- Joins a lead-screw nut to a guide carriage and a hanging yoke, in the drive that presses 96 pipette tips on.
- Datum: x from the centreline, y rearward from the column's front face, z from the bench, with the drive at rest. It rises 34 mm.
- Carriage: face at y = 36, four M3 threads at x = ±12.5, z = 429 and 454.
- Yoke: a flat plate with its back at y = 10, ending at z = 464.
- Nut: upright axis at x = 0, y = 21; body 14 mm across and 15 long, under a flange 28 mm across with its underside at z = 472.5. Four M3 screws go down through the flange at x = ±7.5, y = 13.5 and 28.5. The screw's lower end stays at z = 452.
- A home sensor, 8 mm across, looks down at x = -37, y = 21 from z = 507.5 and must see metal, within 2 mm, at the top of the travel.
- A fixed stop, 10 mm across, has its top at x = 36, z = 424, y = 31 to 37.
- Load: the nut lifts and the yoke pulls down, 768 N each.
- Dry, inside the housing. 400 a year.

Three parts meet here in different planes, and a solid block joins them with the fewest pieces. It is milled from 6061 and left bare, as it stays dry.

- **Depth:** 26 mm fills the space between carriage and yoke. Four long M3 screws pass through yoke and block into the carriage, so one set clamps all three.
- **Width:** 84 mm. The left end passes under the home sensor and the right end lands on the stop, so neither needs a flag or bracket.
- **Bore:** 14.2 mm for the nut's 14 mm body. It goes right through the 48 mm height, because at full lift the fixed screw comes out 6.5 mm below the block.
- **Nut screws:** the flange sits on top, so its four M3 screws pull the block up with 768 / 4 = 192 N each. Over 5 mm² that is 38 MPa. Their threads are 8 mm deep.

The yoke hangs 11 mm in front of the nut's axis at its nearest face. The carriage takes the tilting moment, so the block's back is milled flat to seat on it.

The model, in FreeCAD:

```python
"""Loader block."""

import FreeCAD as App
import Part
from FreeCAD import Vector

SIDES = (-1, 1)
THREAD_PITCH = {2: 0.4, 3: 0.5, 4: 0.7, 5: 0.8, 6: 1, 8: 1, 12: 1}  # M8 and M12 are fine threads
CLEARANCE = {3: 3.4, 4: 4.5, 5: 5.5}
SPINE_Y = 52
BRIDGE_Z = 507
GUIDE_H = 16
CARRIAGE_Y = SPINE_Y - GUIDE_H
LOADER = 34
LOADER_Y = 21
DRIVE_RAIL = 96
OVERRUN = 0.5


def at(x, y, z):
    return App.Placement(Vector(x, y, z), App.Rotation())


def four(place, x, y):
    return [place * at(a * x, b * y, 0) for a in SIDES for b in SIDES]


def upright(x, y, z):
    """A rail or carriage on a wall that faces forward."""
    return App.Placement(Vector(x, y, z), App.Rotation(Vector(1, 0, 0), 90))


def carriage_holes(carriage):
    return four(carriage * at(0, 0, GUIDE_H), 12.5, 12.5)


DRIVE_Z = BRIDGE_Z - OVERRUN - DRIVE_RAIL / 2
DRIVE_CARRIAGE = upright(0, SPINE_Y, DRIVE_Z + LOADER / 2 - LOADER)
NUT = at(0, LOADER_Y, BRIDGE_Z - OVERRUN - LOADER)
NUT_SCREWS = four(NUT, 7.5, 7.5)


def drill(shape, places, d, low, high):
    for place in places:
        rod = Part.makeCylinder(d / 2, high - low, Vector(0, 0, low))
        shape = shape.cut(rod.transformed(place.toMatrix()))
    return shape


def tap(shape, places, d, depth):
    """Blind threads, drilled three pitches deeper."""
    shape = drill(shape, places, d, -depth, 0)
    return drill(shape, places, d - THREAD_PITCH[d], -depth - 3 * THREAD_PITCH[d], 0)


top = NUT.Base.z
loader = Part.makeBox(2 * 42, CARRIAGE_Y - 10, 48, Vector(-42, 10, top - 48))
loader = drill(loader, [NUT], 14.2, -48, 0)
loader = tap(loader, NUT_SCREWS, 3, 8)
loader = drill(loader, carriage_holes(DRIVE_CARRIAGE), CLEARANCE[3], 0, CARRIAGE_Y)

result = loader
Part.show(result)
```
